- Front disc of an expanding core holder. Turning it by hand moves three fingers in or out together, and the roll's edge rests against it.
- Fingers: 8 mm rods through the disc. Each is fixed to an arm that swings behind the disc, 75 mm long, on a pivot at 78 mm radius. Pivots are 120° apart.
- Finger centres must travel from 8 to 35 mm radius.
- Three M5 steel studs stand out of the back at 43 mm radius, fixed for good. They move from 31.2° behind the pivots (fingers in) to 45.6° ahead (fingers out). Stops elsewhere end the travel there. Ahead means anticlockwise, seen from the front.
- Fingers lead their pivots by 65.2° when in and 72.0° when out.
- Rolls are up to 165 mm across. Turned by hand at the rim with about 20 N.
- Dry rooms, 3,000 a year, in plain view.

The disc needs only flat features, so I cut it by laser from 3 mm aluminium 5052-H32 and ream it where fits matter. Left square from the laser, the rim's edges can hurt the hand that turns the disc, so both are then chamfered by 0.5 mm. At 185 mm across it stands 10 mm above a full roll's edge all round. The alloy is soft enough for steel clinch studs, pressed into three 5 mm holes.

Each finger runs in a curved slot. A single arc of 20.5 mm radius, centred 18 mm from the axis, puts the finger at the right place at both ends of the 77° turn. A plain arc is easy to cut and check.

The slots are 8.4 mm wide, 0.2 mm a side round the finger. They run on a little at both ends, to 7.7 and 35.5 mm radius, so that the outside stops take the load and not the fingers. Near the centre the slots' inner ends stay 7.7 × √3 − 8.4 = 4.9 mm apart, more than a thickness of metal.

The model, in CadQuery:

```python
"""Front flange. Its back, where the studs stand out, is at z = 0; the x axis runs through a stud, not a pivot."""

from math import acos, cos, degrees, radians, sin
import cadquery as cq

FLANGE_D = 185
FRONT_T = 3
RIM_CHAMFER = 0.5  # both edges, for the hand that turns the disc
PIVOT_R = 78
LINK_L = 75
FINGER_D = 8
CORE_MIN, CORE_MAX, CORE_SET = 24, 78, 55.4  # takes card cores of 1 to 3 inches, with stroke to spare for the play
CAM_R, CAM_OFF, CAM_W = 20.5, 18, 8.4  # curved slots of the front flange, 10 to 27 mm of lift a radian
STUD_R = 43
STUD_D = 5
STUD_ANGLE = 17


def included(a, b, opposite):
    """A triangle's angle between sides a and b."""
    return degrees(acos((a * a + b * b - opposite * opposite) / (2 * a * b)))


def cam_angle(core):
    """How far the centre of a curved slot stands ahead of its finger's pivot, when the fingers grip this core bore."""
    reach = (core - FINGER_D) / 2
    return included(PIVOT_R, reach, LINK_L) - included(CAM_OFF, reach, CAM_R)


def swing(radius, arm, core):
    """Direction of an arm that is hinged at this radius and ends at a finger."""
    return 180 - included(radius, arm, (core - FINGER_D) / 2)


def polar(radius, angle):
    """Point at this radius and angle in degrees."""
    return radius * cos(radians(angle)), radius * sin(radians(angle))


start, end = swing(CAM_OFF, CAM_R, CORE_MAX + 1), swing(CAM_OFF, CAM_R, CORE_MIN - 0.6)
middle = (start + end) / 2
inner, outer = CAM_R - CAM_W / 2, CAM_R + CAM_W / 2

slot = (
    cq.Workplane("XY", origin=(CAM_OFF, 0, 0))
    .moveTo(*polar(outer, start))
    .threePointArc(polar(outer, middle), polar(outer, end))
    .tangentArcPoint(polar(inner, end), relative=False)
    .threePointArc(polar(inner, middle), polar(inner, start))
    .tangentArcPoint(polar(outer, start), relative=False)
    .close()
    .extrude(FRONT_T)
)

flange = (
    cq.Workplane("XY")
    .circle(FLANGE_D / 2)
    .extrude(FRONT_T)
    .edges("%CIRCLE")
    .chamfer(RIM_CHAMFER)
    .faces(">Z")
    .workplane()
    .polarArray(STUD_R, 0, 360, 3)
    .hole(STUD_D)
)
for i in range(3):
    angle = cam_angle(CORE_SET) - STUD_ANGLE + i * 120
    flange = flange.cut(slot.rotate((0, 0, 0), (0, 0, 1), angle))

result = flange
```
